On the left of a vehicle's nose, a headlamp and an amber lamp, both facing straight ahead, need a common housing on the sloping skin. From the point on the ground midway between the axles, the headlamp's face is 768 mm ahead, 397 mm left and 404 mm high, with a rim of 58 mm and a 48 mm barrel; the amber lamp's is at 792, 320 and 384 mm, 44 mm across with a 34 mm barrel 10 mm long. The skin rises rearward at 30° from 302 mm height at 892 mm ahead and meets an upright pillar behind, its only cable hole is 52 mm wide behind the headlamp, and the front panel inboard must stay 1 mm clear; 20 a year, outdoors.

The back has to follow a slope, a pillar and the blend between them, which would be slow to mill. Sintered nylon takes that shape directly, with 0.15 mm left for adhesive.

Each lamp sits in a cone 3 mm larger in radius than its face, which widens by another 6 mm toward the rear and runs into the skin. The headlamp has a 2 mm recess for its rim, then a 48 mm bore straight through to the cable hole. A closed recess would have only 0.1 mm of nylon under its back, above the rising skin, and sintering needs about 0.8 mm. The recess is therefore open at the bottom over a width of 14 mm, and beside this gap at least 0.8 mm is left. The headlamp keeps its height: its rim clears the skin there by 0.25 mm, and the silicone in which it is bedded fills the gap. The amber lamp has a blind 34 mm seat, 10 mm deep, so 8 mm of wall stands round its barrel at the front.

The amber lamp has no hole behind it. A 6 mm channel therefore leads its wire sideways into the headlamp's bore, and both leave by the one hole. A low shoulder blended between the cones covers the channel. The inboard side is cut back to stay 1 mm off the front panel.

CAD program (CadQuery, mm):

```python
"""Left lamp housing."""

import math
import cadquery as cq

FLANK_Y, DOOR_Y = 440, 405
EAVE_Z = 1020
ROOF_Z = 1075
BOND_LINE = 0.15
EDGE_R = 8
HULL_EDGE_R = 12
NOSE_X, BUMPER_R, BUMPER_CORNER_R = -892, 950, 60
SHELF_Z, SHELF_SLOPE, SHELF_BLEND_R = 302, 30, 30
PILLAR_X, PILLAR_Z, PILLAR_LEAN = -687, 408, 6.8
PILLAR_PLANS = ((280, 1250), (1060, 640))  # height, and the radius of the nose in plan there
SHIELD_X, SHIELD_PLAN_R, SHIELD_BACK_X = -868, 1000, -645
SHIELD_PROFILE = ((-797, 290), (-851, 610), (SHIELD_X, 886), (-808, 992), (-716, 1092))  # foot, belly, brow, forehead, crown
SHIELD_FOOT_Z, SHIELD_FOOT_RISE = 342, 46
SHIELD_SIDE = ((-338, 380), (-DOOR_Y + 2, EAVE_Z))  # y, z along its rim
SHIELD_CHEEK = ((-806, -344, 890), (-724, -396, 945), (-778, -306, 420))
SHIELD_TEMPLE = ((-806, -344, 890), (-724, -396, 945), (-668, -335, 1075))
ROOF_TOP_Y = 335
DRAFT = 3
HEADLAMP, AMBER_LAMP = ((-768, 397, 404), 58), ((-792, 320, 384), 44)  # middle of the face, diameter
LAMP_STEP = 10  # a lamp's barrel is so much smaller than its face
RIM_GAP_W = 14  # under the headlamp's rim, where the skin would leave less than 0.8 of nylon
LAMP_SHOULDER = ((-752, 320, 42, 22), (-736, 352, 41, 20), (-722, 397, 42, 33))  # sections of the swell that joins both lamps on the shelf: x, y, half length, height
X, Y, Z = cq.Vector(1, 0, 0), cq.Vector(0, 1, 0), cq.Vector(0, 0, 1)


def cos(a):
    return math.cos(math.radians(a))


def sin(a):
    return math.sin(math.radians(a))


def tan(a):
    return math.tan(math.radians(a))


def hole(d, at, along, depth):
    """The tool for a hole from at."""
    return cq.Workplane(cq.Plane(origin=at, normal=along)).circle(d / 2).extrude(depth)


def beyond(plane):
    """A block that fills the space on the outer side of a plane."""
    return cq.Workplane(plane).rect(4000, 4000).extrude(2000)


def facet(points, inset=0):
    """The plane through three points, facing away from the middle of the body and moved in by inset."""
    a, b, c = (cq.Vector(*p) for p in points)
    normal = (b - a).cross(c - a).normalized()
    normal = normal * math.copysign(1, normal.dot(a - cq.Vector(-400, 0, 600)))
    return cq.Plane(origin=a - normal * inset, normal=normal)


def both_sides(plane):
    flip = lambda v: cq.Vector(v.x, -v.y, v.z)
    return plane, cq.Plane(origin=flip(plane.origin), normal=flip(plane.zDir))


def pillar_x(z): return PILLAR_X + (z - PILLAR_Z) * tan(PILLAR_LEAN)


def hull():
    """The front of the body below the roof: the bumper with its shelf, and the pillars."""
    corner_x = NOSE_X + BUMPER_R - math.sqrt(BUMPER_R ** 2 - FLANK_Y ** 2)
    shelf = cq.Plane(origin=(NOSE_X, 0, SHELF_Z), normal=(-sin(SHELF_SLOPE), 0, cos(SHELF_SLOPE)))
    bumper = (
        cq.Workplane("XY", origin=(0, 0, 10))
        .moveTo(-500, -FLANK_Y)
        .lineTo(corner_x, -FLANK_Y)
        .threePointArc((NOSE_X, 0), (corner_x, FLANK_Y))
        .lineTo(-500, FLANK_Y)
        .close()
        .extrude(600)
        .edges("|Z").edges("<X").fillet(BUMPER_CORNER_R)
        .cut(beyond(shelf))
    )

    plans = []
    for z, radius in PILLAR_PLANS:
        centre = pillar_x(z) + math.sqrt(radius ** 2 - FLANK_Y ** 2)
        wide = FLANK_Y + 20
        x = centre - math.sqrt(radius ** 2 - wide ** 2)
        plans.append(
            cq.Workplane("XY", origin=(0, 0, z))
            .moveTo(x, -wide)
            .threePointArc((centre - radius, 0), (x, wide))
            .lineTo(-500, wide)
            .lineTo(-500, -wide)
            .close()
            .val()
        )
    cabin = cq.Workplane(obj=cq.Solid.makeLoft(plans, True)).intersect(cq.Workplane("XY").box(4000, 2 * FLANK_Y, 4000))

    def on_rim(edge):
        """The shelf's outer edge, which runs on up both pillars."""
        c = edge.Center()
        return c.z > 300 and c.x < -600 and (c.x < -850 or abs(c.y) > 400)

    return (
        cabin.union(bumper)
        .edges(cq.selectors.BoxSelector((-830, -1, 300), (-600, 1, 450))).fillet(SHELF_BLEND_R)
        .edges().filter(on_rim).fillet(HULL_EDGE_R)
    )


def shield_side():
    (y0, z0), (y1, z1) = SHIELD_SIDE
    return ((SHIELD_BACK_X, y0, z0), (SHIELD_BACK_X, y1, z1), (SHIELD_BACK_X - 100, y1 + 100 * tan(DRAFT), z1))


def roof_bevel():
    return ((SHIELD_BACK_X, -DOOR_Y, EAVE_Z + 1), (SHIELD_BACK_X, -ROOF_TOP_Y, ROOF_Z), (0, -ROOF_TOP_Y, ROOF_Z))


def shield_core():
    """The shield less its edge radius all round: a doubly curved face, cut by its facets."""
    foot, belly, brow, forehead, crown = SHIELD_PROFILE
    sections = [
        cq.Workplane("XZ", origin=(y * y / SHIELD_PLAN_R / 2, y, 0))
        .moveTo(*foot)
        .threePointArc(belly, brow)
        .threePointArc(forehead, crown)
        .lineTo(-500, crown[1])
        .lineTo(-500, foot[1])
        .close()
        .offset2D(-EDGE_R)
        .val()
        for y in (-450, -225, 0, 225, 450)
    ]
    core = cq.Workplane(obj=cq.Solid.makeLoft(sections))

    up = cq.Vector(-sin(DRAFT), 0, cos(DRAFT))
    top = cq.Plane(origin=cq.Vector(SHIELD_BACK_X, 0, ROOF_Z) - up * EDGE_R, normal=up)
    back = cq.Plane(origin=(SHIELD_BACK_X + 25, 0, 0), normal=X)
    facets = [p for points in (shield_side(), SHIELD_CHEEK, SHIELD_TEMPLE, roof_bevel()) for p in both_sides(facet(points, EDGE_R))]
    for plane in (top, back, *facets):
        core = core.cut(beyond(plane))

    below = (
        cq.Workplane(cq.Plane(origin=(SHIELD_BACK_X, 0, SHIELD_FOOT_Z + EDGE_R), xDir=(0, -1, 0), normal=(-cos(DRAFT), 0, sin(DRAFT))))
        .moveTo(-400, SHIELD_FOOT_RISE)
        .threePointArc((0, 0), (400, SHIELD_FOOT_RISE))
        .lineTo(400, -150)
        .lineTo(-400, -150)
        .close()
        .extrude(300, both=True)
    )
    return core.cut(below)


def shield_body(inset):
    """The shield as one solid with rounded edges, its skin moved in by inset."""
    shells = shield_core().solids().shell(EDGE_R - inset).shells().vals()
    return cq.Workplane(obj=cq.Solid.makeSolid(max(shells, key=lambda s: s.Area())))


def amber_lead():
    (hx, hy, hz), (ax, ay, az) = HEADLAMP[0], AMBER_LAMP[0]
    return cq.Vector(ax + 15, -ay, az), cq.Vector(hx + 24, -hy + 12, hz - 8)


def make_left_lamp_housing():
    """Two blisters that flare back into the shelf and the pillar. A low shoulder is blended in between them, and hides the amber lamp's lead."""
    (head, head_d), (amber, amber_d) = ((cq.Vector(x, -y, z), d) for (x, y, z), d in (HEADLAMP, AMBER_LAMP))
    start, end = amber_lead()
    sections = [
        cq.Workplane(cq.Plane(
            origin=(x, -y, SHELF_Z + (x - NOSE_X) * tan(SHELF_SLOPE)),
            xDir=(sin(SHELF_SLOPE), 0, -cos(SHELF_SLOPE)),
            normal=Y,
        ))
        .ellipse(high, half)
        .val()
        for x, y, half, high in LAMP_SHOULDER
    ]
    housing = cq.Workplane(obj=cq.Solid.makeLoft(sections))
    for at, d, length in ((head, head_d, 82), (amber, amber_d, 70)):
        plane = cq.Plane(origin=at, xDir=(0, 0, -1), normal=X)
        blister = cq.Solid.makeCone(d / 2 + 3, d / 2 + 9, length).moved(cq.Location(plane))
        housing = housing.union(cq.Workplane(obj=blister))

    return (
        housing
        .cut(hull().translate(cq.Vector(-1, -0.4, 0.5) * BOND_LINE))
        .cut(shield_body(-1))
        .cut(hole(head_d, head, X, 2))
        .cut(cq.Workplane("XY", origin=(head + X - Z * (head_d / 2)).toTuple()).box(2, RIM_GAP_W, 6))  # opens the recess down to the skin
        .cut(hole(head_d - LAMP_STEP, head, X, 90))
        .cut(hole(amber_d - LAMP_STEP, amber, X, 10))
        .cut(hole(12, amber, X, 19))
        .cut(hole(6, start, end - start, (end - start).Length))
    )


result = make_left_lamp_housing()
```
